- One half of the housing of a 690 V, 125 A switch pole. Datum: x from the pole's mid-plane, y from the mounting face, z from mid-height.
- The other half meets it at x = 3 and is 95 high and 60 deep. The next module starts at x = 19.
- Rotor axis at y 32, z 0: journal Ø22, central barrier Ø42.6, stop arms 16 wide. It is thrown through 90° by up to 4.4 Nm and must be stopped at both ends.
- Copper 3 thick lies in planes x = ±7.5. Lugs 19.5 wide leave top and bottom at y 23 to 26; a 12 wide contact leaves the front at z −34.25. Its twin leaves the other half at z 34.25 and lies over this one at y 63 to 66, as far as x = 7.
- Eight steel arc plates, 1.5 thick, stand in pairs 4.4 apart around the rotor.
- H-section keys (10 long, heads 5 × 2, web 1.8) enter front and rear at z ±41, 16 deep.
- A cover lock with a Ø5 bore swings at y 55, z 0, outside.
- The back hooks onto a 35 mm hat rail, centred on z 0, with its front at y 4.5.
- Arcs burn inside. 120,000 a year.

Arcs and hot copper rule out a plastic that melts, so the lid is pressed in BMC, with drafted walls and slides for the T-slots and for the terminal shroud's guides at top and bottom.

Walls are 2 mm. The floor thickens to 4.2 mm under the rotor, because the stops stand there. Two posts 12.8 mm wide carry 45° wedges that catch the 16 mm arms; their feet flare into the floor to spread the blow. Outside the barrier the posts run on past the seam and close its rim.

Slots 1.7 mm wide in the floor hold four arc plates, and slots in the posts steady the tips of the other four. The journal runs in a 22.4 mm hole. Round posts and a pocket trap the conductors, so they need no screws. A lip laps the seam behind the terminal and lengthens the way to the panel.

Two screws at z ±38 close the pole, their heads sunk in the lid. A 4.8 mm pin outside carries the cover lock.

CAD program (CadQuery, mm):

```python
"""Pole lid."""

from math import copysign, cos, hypot, radians, sin, sqrt, tan
import cadquery as cq

PITCH = 35
GAP = 3
HALF, DEPTH, WALL, DRAFT = 47.5, 60, 2, 0.6
FACE = (PITCH - GAP) / 2
SEAM, AXIS_Y = 3, 32
RAIL, FLOOR, HOOK_Y, HOOK_Z, LEDGE_Y, GROOVE = 35.2, 4.5, 3.2, 16, 3.1, 6.5  # DIN foot for the hat rail IEC 60715 TH 35
KEY_Z, KEY_L, KEY_H, KEY_WEB, KEY_HEAD, KEY_DEEP = 41, 10, 5, 1.8, 2, 16
SCREW_SEAT, POLE_SCREWS = 7.5, [(35.5, 38), (35.5, -38)]
BAR = 3
LUG_Y = 23
LUG_BASE = 19.5
STATION = 7.5
JOURNAL = 22
BARRIER_R = 21.3
ARM_W = 16
ARC_T = 1.5
ARC_R = 15
ARC_BACK = 24.2
ARC_PITCH = 4.4
CLIP_Z = 34.25
PAD_Y = DEPTH + 2 * BAR
LOCK_Y = 55
FOOT_Y = FLOOR - 5.5
BACK = [(0, -HALF), (0, -37), (GROOVE, -35), (GROOVE, -23), (LEDGE_Y, -22.5), (LEDGE_Y, -RAIL / 2), (FLOOR, -RAIL / 2), (FLOOR, RAIL / 2), (HOOK_Y, RAIL / 2),
        (HOOK_Y, HOOK_Z + 0.5), (HOOK_Y - 0.5, HOOK_Z), (0.8, HOOK_Z), (0.8, 28), (0, 28), (0, HALF)]
NOTCH, NOTCH_R = [(20, 1.6 - GROOVE), (35, 1.6 - GROOVE), (35, GROOVE), (22, GROOVE)], 4  # groove behind the hook, in z and y
ROOM = [(WALL, WALL - HALF), (WALL, -38.5), (GROOVE + WALL, -36.5), (GROOVE + WALL, -21.5), (GROOVE, -19.5), (GROOVE, 19.5), (GROOVE + WALL, 21.5),
        (GROOVE + WALL, 37), (WALL, 37), (WALL, HALF - WALL)]
BOTH = (1, -1)


def at_x(x):
    return cq.Plane.named("YZ", (x, 0, 0))


def at_y(y):
    """A sketch plane in x and z; its normal points to the rear."""
    return cq.Plane.named("XZ", (0, y, 0))


def at_z(z):
    return cq.Plane.named("XY", (0, 0, z))


def inset(points, distance):
    """Moves all sides of a polygon inwards."""
    before, after = points[-1:] + points[:-1], points[1:] + points[:1]
    area = sum(x0 * y1 - x1 * y0 for (x0, y0), (x1, y1) in zip(points, after))
    distance *= copysign(1, area)
    moved = []
    for (x0, y0), (x1, y1), (x2, y2) in zip(before, points, after):
        a, b = hypot(x1 - x0, y1 - y0), hypot(x2 - x1, y2 - y1)
        ax, ay = (y0 - y1) / a, (x1 - x0) / a
        bx, by = (y1 - y2) / b, (x2 - x1) / b
        k = distance / (1 + ax * bx + ay * by)
        moved.append((x1 + k * (ax + bx), y1 + k * (ay + by)))
    return moved


def pull(plane, points, depth, angle=DRAFT):
    """Extrudes a polygon, narrowing by the mould's draft."""
    top_points = inset(points, abs(depth) * tan(radians(angle)))
    base = [plane.toWorldCoords((x, y, 0)) for x, y in points]
    top = [plane.toWorldCoords((x, y, depth)) for x, y in top_points]
    sides = [[base[i - 1], base[i], top[i], top[i - 1]] for i in range(len(base))]
    faces = [cq.Face.makeFromWires(cq.Wire.makePolygon(ring, close=True)) for ring in (base, top, *sides)]
    return cq.Workplane(obj=cq.Solid.makeSolid(cq.Shell.makeShell(faces)))


def block(plane, x0, x1, y0, y1, depth):
    """A drafted rib, tongue or pocket."""
    return pull(plane, [(x0, y0), (x1, y0), (x1, y1), (x0, y1)], depth)


def pegs(x, places, d, depth):
    """Drafted bosses, pegs or cored holes."""
    end = d / 2 - abs(depth) * tan(radians(DRAFT))
    return cq.Workplane().newObject(
        [cq.Solid.makeCone(d / 2, end, abs(depth), cq.Vector(x, y, z), cq.Vector(copysign(1, depth), 0, 0)) for y, z in places])


def key_slot(y, depth, z):
    """The H section that ties two modules together, tapered as a wedge."""
    x = PITCH / 2
    outer, inner, head, web = KEY_L / 2, KEY_L / 2 - KEY_HEAD, KEY_H / 2, KEY_WEB / 2
    half = [(-outer, -head), (-inner, -head), (-inner, -web), (inner, -web), (inner, -head), (outer, -head)]
    section = half + [(u, -v) for u, v in half[::-1]]
    return pull(at_y(y), [(x + u, z + v) for u, v in section], -depth)


def around(points, angle):
    """Turns points about the rotor's axis."""
    c, s = cos(radians(angle)), sin(radians(angle))
    return [(AXIS_Y + r * c - w * s, r * s + w * c) for r, w in points]


RIB_X, RIB_Y = 13.3, (20, 48)
LAP, LIP = 4, [(GROOVE, 19.5), (GROOVE + WALL, 21.5), (GROOVE + WALL, 43.5)]
POST_W, STOP_APEX = 12.8, ARM_W / sqrt(2) - 0.1
BED_T, BED_R, FLARE = 4.2, 27.2, 2.3  # the thick floor under the rotor's stops, and their flared feet

# The body, with the rounded groove behind its hook
part = pull(at_x(SEAM), [*BACK, (DEPTH, HALF), (DEPTH, -HALF)], FACE - SEAM)
grow = (FACE + 1 - SEAM) * tan(radians(DRAFT))
notch = inset(NOTCH, -grow)
profile = (
    cq.Sketch()
    .polygon([*notch, notch[0]])
    .vertices(cq.selectors.NearestToPointSelector((22, GROOVE, 0)))
    .fillet(NOTCH_R + grow)
)
part = part.cut(cq.Workplane("ZY", origin=(FACE + 1, 0, 0)).placeSketch(profile).extrude(FACE + 2 - SEAM, taper=DRAFT))

for z in (CLIP_Z - 5.05, CLIP_Z + 5.05):  # ribs under the fuse contact
    part = part.union(block(at_x(SEAM), DEPTH - 1, PAD_Y - BAR, z - 1.1, z + 1.1, 7 - SEAM))
for s in BOTH:
    part = part.union(block(at_z(s * (HALF - 0.5)), RIB_X - 0.65, RIB_X + 0.65, *RIB_Y, s * 1.1))  # guides for a terminal shroud
    part = part.cut(block(at_x(FACE), 21, 31, s * (HALF - 0.9), s * (HALF + 1), -1.8))

# The room, with corners that hold the T-slots
corner, rear, front = 36.99, KEY_DEEP + 2, DEPTH - KEY_DEEP - 2
deep_room = [
    (rear, WALL - HALF), (rear, -corner), (GROOVE + WALL - (corner - 36.5) * GROOVE / 2, -corner),
    *ROOM[2:7],
    (GROOVE + WALL, corner), (rear, corner), (rear, HALF - WALL),
    (front, HALF - WALL), (front, corner), (DEPTH - WALL, corner),
    (DEPTH - WALL, -corner), (front, -corner), (front, WALL - HALF),
]
part = part.cut(pull(at_x(SEAM), deep_room, FACE - WALL - SEAM))
part = part.cut(pull(at_x(SEAM), [*ROOM, (DEPTH - WALL, HALF - WALL), (DEPTH - WALL, WALL - HALF)], FACE - 5.2 - SEAM))

# Screw bosses and T-slots
part = part.union(pegs(FACE - 1, POLE_SCREWS, 9.4, SEAM - FACE + 1))
part = part.cut(pegs(SEAM, POLE_SCREWS, 3.4, FACE - 1.8 - SEAM))
part = part.cut(pegs(FACE, POLE_SCREWS, 6.4, SEAM + SCREW_SEAT - FACE))
for s in BOTH:
    part = part.cut(key_slot(FOOT_Y, KEY_DEEP + 1.5, s * KEY_Z))
    part = part.cut(key_slot(DEPTH, -KEY_DEEP - 0.5, s * KEY_Z))

floor, bed = FACE - WALL / 2, FACE - BED_T
# Two wedges stop the rotor's arms in OFF and in ON; the posts behind them close the barrier's rim
stops, back = 90, ARC_BACK + 1.7
for x, flare, end, depth, angle in ((floor, 0, back, -SEAM - floor, DRAFT), (bed, FLARE, BED_R - 0.2, -FLARE - 0.2, 45)):
    apex, half = STOP_APEX - flare * sqrt(2), POST_W / 2 + flare
    flank = [(apex + 2 + flare / 2, 2 + flare / 2), (apex + half, half), (end, half)]
    wedge = [(r, -w) for r, w in flank] + flank[::-1]
    for turn in (stops, stops + 180):
        part = part.union(pull(at_x(x), around(wedge, turn), depth, angle))
part = part.cut(pegs(-SEAM, [(AXIS_Y, 0)], 2 * BARRIER_R + 1, SEAM + 1.2))
part = part.cut(pegs(0, [(AXIS_Y, s * 18.5) for s in BOTH], 5, FACE - WALL))

# The arc plates stand free between slots in the thick floor and in the other half's post
corner_r = BED_R / cos(radians(22.5))
octagon = [(AXIS_Y + corner_r * cos(radians(a)), corner_r * sin(radians(a))) for a in [22.5 + 45 * i for i in range(8)]]
part = part.union(pull(at_x(floor), octagon, bed - floor))
for turn, x, depth, start in ((stops + 90, bed, BED_T - WALL, ARC_R - 0.1), (stops, -SEAM, SEAM - 1.2, BARRIER_R)):
    for angle in (turn, turn + 180):
        for s in BOTH:
            w0, w1 = s * ARC_PITCH / 2 - ARC_T / 2 - 0.1, s * ARC_PITCH / 2 + ARC_T / 2 + 0.1
            slot = [(start, w0), (ARC_BACK + 0.2, w0), (ARC_BACK + 0.2, w1), (start, w1)]
            part = part.cut(pull(at_x(x), around(slot, angle), depth))

# Behind the upper terminal a lip laps the seam, and runs on as a baffle over the vent
for rear, start, depth, angle in ((-1, 5.3, floor - SEAM, -DRAFT), (0.15, 7.2, -LAP, DRAFT)):
    line = [(GROOVE, start), *LIP]
    lip = [(y + rear, z) for y, z in line] + [(y + 1.7, z - 0.6) for y, z in line[::-1]]
    part = part.union(pull(at_x(SEAM), lip, depth, angle))
for s in BOTH:
    part = part.cut(key_slot(FOOT_Y, KEY_DEEP + 1.5, s * KEY_Z))
part = part.cut(pegs(STATION, [(AXIS_Y, 0)], JOURNAL + 3.9, FACE - WALL - STATION))  # the rotor's bearing
part = part.cut(pegs(FACE, [(AXIS_Y, 0)], JOURNAL + 0.4, -WALL - 0.1))

# Posts and a pocket that trap the conductors
for s in BOTH:
    for y, station in ((14, s), (51.5, -s)):
        part = part.union(pegs(floor, [(y, s * 25)], 5, station * STATION + BAR / 2 + 0.1 - floor))
part = part.union(block(at_x(floor), LUG_Y - 2.2, LUG_Y + BAR + 2.2, -27, 1 - HALF, SEAM - floor))
part = part.cut(block(at_x(SEAM), LUG_Y - 0.17, LUG_Y + BAR + 0.17, -28.8, -(HALF - WALL + 0.05), 12.2 - SEAM))
for s in BOTH:
    part = part.cut(block(at_x(SEAM), LUG_Y - 0.15, LUG_Y + BAR + 0.15, s * (HALF - 3), s * (HALF + 1), LUG_BASE / 2 + 0.15 - SEAM))
    part = part.cut(block(at_x(SEAM), -1, WALL + 1, s * KEY_Z - 1, s * KEY_Z + 1, LUG_BASE / 2 - SEAM))  # arc vent
    part = part.cut(block(at_x(SEAM), 55.8, 57.6, s * (HALF - 0.7), s * (HALF + 1), 11 - SEAM))  # the shroud's catch

# One fuse contact leaves by a slot, and a tongue closes the other half's slot
part = part.cut(block(at_x(SEAM), DEPTH - WALL - 1, DEPTH + 1, -CLIP_Z - 6.17, -CLIP_Z + 6.17, STATION + BAR / 2 + 0.1 - SEAM))
part = part.union(block(at_x(SEAM), DEPTH - WALL, DEPTH, CLIP_Z - 6, CLIP_Z + 6, -(STATION - BAR / 2 - 0.1) - SEAM))
part = part.union(block(at_x(SEAM), FLOOR, FLOOR + WALL, -4.6, 4.6, -2.7))  # step in the seam
part = part.union(block(at_x(floor), LUG_Y + BAR + 2.2, LUG_Y + BAR + 5.2, ARC_BACK + 1, POLE_SCREWS[0][1], 0.2 - SEAM - floor))  # screens the terminal from the other plane's arc
part = part.union(pegs(FACE, [(LOCK_Y, 0)], 4.8, GAP - 0.2))  # the cover lock's pivot

result = part
```
